Needed: the shaft that joins gear and propeller in each rotor drive of a toy drone. 800,000 a year.

Heights along the shaft, from the level of the motor's axis:
- Two bronze bushes, bore 2.0, at −4.1 to −2.1 and 6.6 to 8.6. End float 0.1 at each.
- Plastic crown gear: hub from −2.0 to 5.8, bore 2.16, pressed on from the low end. It must not slip or creep.
- Plastic propeller, pushed on from the top: bore 2.05 up to 10.95, then 1.55, then a 1.46 grip from 14.9 upward. It stops on the shaft at about 11, and only 1.8 mm of grip is wanted, so that a hand can pull it off.
- Up to 13,000 rpm, 4.6 mN·m, and 0.5 N of lift: toward the top in three drives, toward the low end in the fourth, which hangs upside down.
- Pushing the propeller on must not shift the gear.
- Blades strike floors and furniture.

Bushes and blade strikes call for a hard, straight shaft, and the numbers call for forming rather than turning. It is headed from 420 stainless wire, then knurled, hardened and ground on its journals.

One collar does most of the work. It is 3.2 mm across, from 5.8 to 6.5. In three drives lift presses its top on the outer bush. A push on the propeller, or lift in the hanging drive, goes through its underside into the gear's hub, and on to the inner bush, so the gear cannot shift. Upsetting it takes about 1.5 mm of 2.2 mm wire, an easy blow.

The journals are 1.985 mm, which gives 0.015 mm of play in the bushes. The gear's seat is 2.2 mm, knurled, and 0.04 mm over the gear's bore. The low journal is thinner than the seat, so the gear slides over it before it grips.

At 11 the shaft steps down to 1.5 mm. The step stops the propeller, and the end bevel begins at 16.7, so the grip is 1.8 mm long. The whole shaft measures 21 mm.

CAD program (CadQuery, mm):

```python
"""Rotor shaft."""

import cadquery as cq

LEAD_IN = 0.3
SHAFT_PLAY = 0.015
END_FLOAT = 0.1
OUTER_BUSH_Z = 6.6
SHAFT_D, SHAFT_END_D, SHAFT_Z, SHAFT_STEP_Z, SHAFT_TOP_Z = 2, 1.5, -4, 11, 17
GEAR_SEAT_D, GEAR_SEAT_Z, SHAFT_COLLAR_D, SHAFT_COLLAR_T = 2.2, -1, 3.2, 0.7


def shaft_profile(stock=0):
    """Inner journal, seat of the gear, collar, outer journal and the propeller's end; stock is left on the journals."""
    r, seat, collar, end = (SHAFT_D - SHAFT_PLAY) / 2 + stock, GEAR_SEAT_D / 2, SHAFT_COLLAR_D / 2, SHAFT_END_D / 2
    thrust = OUTER_BUSH_Z - END_FLOAT
    return [(0, SHAFT_Z), (r - 0.2, SHAFT_Z), (r, SHAFT_Z + LEAD_IN), (r, GEAR_SEAT_Z - LEAD_IN), (seat, GEAR_SEAT_Z), (seat, thrust - SHAFT_COLLAR_T), (collar, thrust - SHAFT_COLLAR_T),
            (collar, thrust), (r, thrust), (r, SHAFT_STEP_Z), (end, SHAFT_STEP_Z + 0.4), (end, SHAFT_TOP_Z - LEAD_IN), (end - 0.2, SHAFT_TOP_Z), (0, SHAFT_TOP_Z)]


def make_rotor_shaft():
    """Hardened, with ground journals; knurled under gear and propeller. Its collar takes the lift to the outer bush, and a push on the propeller to the gear's hub."""
    return cq.Workplane("XZ").polyline(shaft_profile()).close().revolve(360, (0, 0, 0), (0, 1, 0))


result = make_rotor_shaft()
```
